Please design the cup of a capacitive leak sensor, 20,000 a year. Datum: the mounting floor is z = 0, and x = 0 is the centre of the round nose. The case is 19 mm wide to x = 14, then 10.5 wide to x = 22.4.

- The sensing face is 1 mm above the floor. The electrode board over it (18.1 x 13.6 x 1.6, nose radius 6.8) needs a 0.1 mm resin bed and the thinnest sound wall.
- The main board (20.1 x 15.6, nose radius 7.8) has its underside at z = 7.5.
- The cover seats at z = 10. For an ultrasonic shear weld its socket is moulded 1.5 deep: 0.7 inside the outline for a 0.4 lead-in, then narrowing over 0.35 to 1.05 inside. Ribs under the cover stand on the resin at z = 10.3.
- The cable's grommet, for a 4.4 bore, is 3.3 long; its flange, 6 across, bears at x = 20.9, z = 6.5.
- M4 screws with 8 mm washers stand at x = 18.1, y = ±10.

Epoxy fills it. A hand presses the nose with 100 N. IP66, UL 94 V-0, low cost.

Low cost, V-0 and a wall that must not soak up water lead me to injection-moulded V-0 polypropylene. The sensing wall is 0.8 mm; the side walls are 1.5.

Epoxy does not stick to polypropylene, so seven ribs standing 1 mm out of the walls key it. They also locate the electrode board with 0.2 mm of play and carry the main board on their tops. Ledges at their feet, 0.1 mm high, set the resin bed. Drafted for the core, the ribs stop the resin sliding but not lifting; the cover's ribs hold it down.

The screws sit behind the nose, so a hand would lever on them. Two 3 mm legs carry the nose; a hand at its tip puts at most 18 MPa on one.

A tongue 0.7 mm thick and 1.3 mm high, 0.8 mm inside the outline, enters the cover's socket. It has 0.1 mm of play in the lead-in; above that the socket is 0.25 mm a side too tight, and this melts in the weld. The grommet needs more length than the rear wall has, so a collar extends the bore by 1.9 mm, formed by the tool's one slide. The lugs are cored from below to keep the walls even. The outside drafts both ways from the level of the sensing face, where the tool parts.

The model, in FreeCAD:

```python
"""Housing."""

import math

import FreeCAD as App
import Part
from FreeCAD import Vector

WIDTH, BODY_END, CORNER_R = 19, 14, 0.6
BLOCK_W, BLOCK_END = 10.5, 22.4
FACE_Z, SEAM_Z, TOP_Z = 1, 10, 12.5  # water runs into the gap under the sensing face
DRAFT = 0.5
LUG_EDGE_R = 0.2
WALL, FLOOR, FLOOR_R = 1.5, 0.8, 0.4
SKIRT, TONGUE_H, JOINT_PLAY, JOINT_R = 0.7, 1.3, 0.1, 0.8  # step joint
LUG_SPAN, LUG_W, LUG_H, LUG_R = 28, 8.6, 4.6, 2.6
HOLE_PITCH, HOLE_D = 20, 4.8  # for M4 screws, ISO 273 coarse; on small washers 8 across, ISO 7092, at 0.25 Nm
LUG_X = BLOCK_END - LUG_W / 2
EJECTOR_X, EJECTOR_Y, EJECTOR_D, EJECTOR_DEPTH = 15.3, 7, 1.8, 0.05
CABLE_Z = 6.5
COLLAR_D, COLLAR_L, COLLAR_BORE = 6, 1.9, 4.4  # its rim stands out behind the block
RIB_W, RIB_OUT, RIB_XS = 0.8, 1, (1, 10)  # they locate the electrode board and carry the main board
LEDGE, BED = 0.8, 0.1  # the electrode board is pressed into a first shot of resin, down to the ribs' feet
LEG_X, LEG_Y, LEG_D = -4.3, 4.3, 3  # two legs keep the sensing gap, and take a push on the nose off the lugs
POCKET_W, POCKET_OFF, POCKET_R, BOSS_WALL = 3, 3.5, 0.3, 1.3  # coring under the foot
FLOOR_Z = FACE_Z + FLOOR
PLATE = 1
CEILING_Z = TOP_Z - PLATE
TRIMMER_H = 2.6
BOARD_T = 1
TRIMMER_GAP = 0.4  # the cover is welded clear of the trimmer
BOARD_Z = CEILING_Z - TRIMMER_GAP - TRIMMER_H - BOARD_T

X_AXIS, Y_AXIS, Z_AXIS = Vector(1, 0, 0), Vector(0, 1, 0), Vector(0, 0, 1)


def lean(length, draft=DRAFT):
    """How far a drafted wall leans over its length."""
    return length * math.tan(math.radians(draft))


def drafted(plan, start, end):
    """The plan at height start, extruded to height end and narrowing on the way.

    The plan lists its arcs counterclockwise, each as centre x, centre y, radius and the
    directions of the outward normal at both ends. Hollow arcs have a negative radius.
    """
    inset = lean(abs(end - start))

    def slope(x, y, radius, angle):
        out = Vector(math.cos(math.radians(angle)), math.sin(math.radians(angle)), 0)
        return Vector(x, y, start) + out * radius, Vector(x, y, end) + out * (radius - inset)

    sides = []
    for arc, following in zip(plan, plan[1:] + plan[:1]):
        x, y, radius, first, last = arc
        line = Part.makeLine(*slope(x, y, radius, first))
        sides.append(line.revolve(Vector(x, y, 0), Z_AXIS, last - first))
        a, b = slope(x, y, radius, last)
        d, c = slope(*following[:4])
        if a.distanceToPoint(d) > 1e-6:
            sides.append(Part.Face(Part.makePolygon([a, d, c, b, a])))

    caps = []
    for z in (start, end):
        rim = [e for side in sides for e in side.Edges if all(abs(v.Z - z) < 1e-6 for v in e.Vertexes)]
        caps.append(Part.Face(Part.Wire(rim)))
    shell = Part.Shell(sides + caps)
    shell.sewShape()
    return Part.Solid(shell)


def rounded(x, length, width, radius):
    """Plan of a rectangle with round corners, centred on (x, 0)."""
    dx, dy = length / 2 - radius, width / 2 - radius
    return [
        (x + dx, -dy, radius, 270, 360),
        (x + dx, dy, radius, 0, 90),
        (x - dx, dy, radius, 90, 180),
        (x - dx, -dy, radius, 180, 270),
    ]


def case(inset, start, end, radius=CORNER_R):
    """The body and the cable block, drawn in by inset at height start and drafted to height end."""
    half = WIDTH / 2 - inset
    body_end, block_end = BODY_END - inset, BLOCK_END - inset
    body = [
        (body_end - radius, radius - half, radius, 270, 360),
        (body_end - radius, half - radius, radius, 0, 90),
        (0, 0, half, 90, 270),
    ]
    block = rounded(block_end / 2, block_end, BLOCK_W - 2 * inset, radius)
    return drafted(body, start, end).fuse(drafted(block, start, end)).removeSplitter()


def rib(x, y, length, width, height):
    """A drafted rib on the floor, centred on (x, y)."""
    inset = lean(height)
    dx, dy = length / 2, width / 2
    wedge = Part.makeWedge(-dx, 0, -dy, inset - dy, inset - dx, dx, height, dy, dy - inset, dx - inset)
    return wedge.rotated(Vector(0, 0, 0), X_AXIS, 90).translated(Vector(x, y, FLOOR_Z))


def room():
    """The hollow of the case, from the floor to the cover."""
    hollow = case(WALL, CEILING_Z, FLOOR_Z)
    bottom = min(hollow.Faces, key=lambda f: f.CenterOfMass.z)
    hollow = hollow.makeFillet(FLOOR_R, bottom.Edges)
    for reach, width, height in ((WALL + RIB_OUT, RIB_W, BOARD_Z - FLOOR_Z), (WALL + RIB_OUT + LEDGE, 1.5 * RIB_W, BED)):
        ribs = [rib(x, side * WIDTH / 2, width, 2 * reach, height) for x in RIB_XS for side in (-1, 1)]
        for x, y in ((-WIDTH / 2, 0), (BODY_END, BLOCK_W / 2), (BODY_END, -BLOCK_W / 2)):
            ribs.append(rib(x, y, 2 * reach, width, height))
        for tool in ribs:
            hollow = hollow.cut(tool)
    return hollow.removeSplitter()


def cable_pin():
    """The grommet's seat through the rear wall and the collar."""
    length = COLLAR_L + WALL + 1
    return Part.makeCone(
        COLLAR_BORE / 2,
        COLLAR_BORE / 2 - lean(length),
        length,
        Vector(BLOCK_END + COLLAR_L, 0, CABLE_Z),
        Vector(-1, 0, 0),
    )


def screw_pins():
    """The screw holes in the lugs."""
    top_r = HOLE_D / 2 + lean(LUG_H, 2 * DRAFT)
    return [
        Part.makeCone(HOLE_D / 2, top_r, LUG_H, Vector(LUG_X, side * HOLE_PITCH / 2, 0))
        for side in (1, -1)
    ]


def foot_pockets():
    """Coring from below, shallow under the cable block and deep in the lugs, that keeps the walls even."""
    shallow = rounded(LUG_X, LUG_W - 2 * WALL, BLOCK_W - 2 * WALL, CORNER_R)
    hole_y = HOLE_PITCH / 2
    boss_r = HOLE_D / 2 + BOSS_WALL
    dx = LUG_W / 2 - WALL - POCKET_R
    low_y = hole_y - POCKET_OFF - POCKET_W / 2 + POCKET_R
    # The outer corners run into the round of the screw boss
    bend = math.degrees(math.acos(dx / (boss_r + POCKET_R)))
    high_y = hole_y - math.sqrt((boss_r + POCKET_R) ** 2 - dx**2)
    deep = [
        (LUG_X - dx, low_y, POCKET_R, 180, 270),
        (LUG_X + dx, low_y, POCKET_R, 270, 360),
        (LUG_X + dx, high_y, POCKET_R, 0, 180 - bend),
        (LUG_X, hole_y, -boss_r, 180 - bend, bend),
        (LUG_X - dx, high_y, POCKET_R, bend, 180),
    ]
    pocket = drafted(deep, 0, LUG_H - WALL)
    return [drafted(shallow, 0, FLOOR_Z - WALL), pocket, pocket.mirror(Vector(0, 0, 0), Y_AXIS)]


# Foot with both lugs, drafted both ways from the level of the sensing face
foot = rounded(LUG_X, LUG_W, LUG_SPAN, LUG_R)
housing = drafted(foot, FACE_Z, LUG_H).fuse(drafted(foot, FACE_Z, 0))
for pin in screw_pins():
    housing = housing.cut(pin)
housing = housing.removeSplitter()
top = max(housing.Faces, key=lambda f: f.CenterOfMass.z)
housing = housing.makeFillet(LUG_EDGE_R, top.Edges)

# Cup, the tongue for the cover, and the legs
legs = [
    Part.makeCone(LEG_D / 2 - lean(FACE_Z, 4 * DRAFT), LEG_D / 2, FACE_Z, Vector(LEG_X, side * LEG_Y, 0))
    for side in (1, -1)
]
housing = housing.fuse(case(0, FACE_Z, SEAM_Z)).removeSplitter()
housing = housing.fuse(case(SKIRT + JOINT_PLAY, SEAM_Z, SEAM_Z + TONGUE_H, radius=JOINT_R))
for leg in legs:
    housing = housing.fuse(leg)
housing = housing.removeSplitter()

# Cable collar
collar_length = COLLAR_L + WALL / 2
collar = Part.makeCone(
    COLLAR_D / 2,
    COLLAR_D / 2 - lean(collar_length, 2 * DRAFT),
    collar_length,
    Vector(BLOCK_END - WALL / 2, 0, CABLE_Z),
    X_AXIS,
)
housing = housing.fuse(collar).removeSplitter()
for tool in [room()] + foot_pockets() + [cable_pin()]:
    housing = housing.cut(tool)
housing = housing.removeSplitter()
collar_rim = max(housing.Faces, key=lambda f: f.CenterOfMass.x)
housing = housing.makeFillet(LUG_EDGE_R, collar_rim.Edges)

# Seats of the ejector pins
for side in (-1, 1):
    seat = Part.makeCylinder(
        EJECTOR_D / 2, EJECTOR_DEPTH, Vector(EJECTOR_X, side * EJECTOR_Y, LUG_H - EJECTOR_DEPTH)
    )
    housing = housing.cut(seat)
result = housing.removeSplitter()
Part.show(result)
```
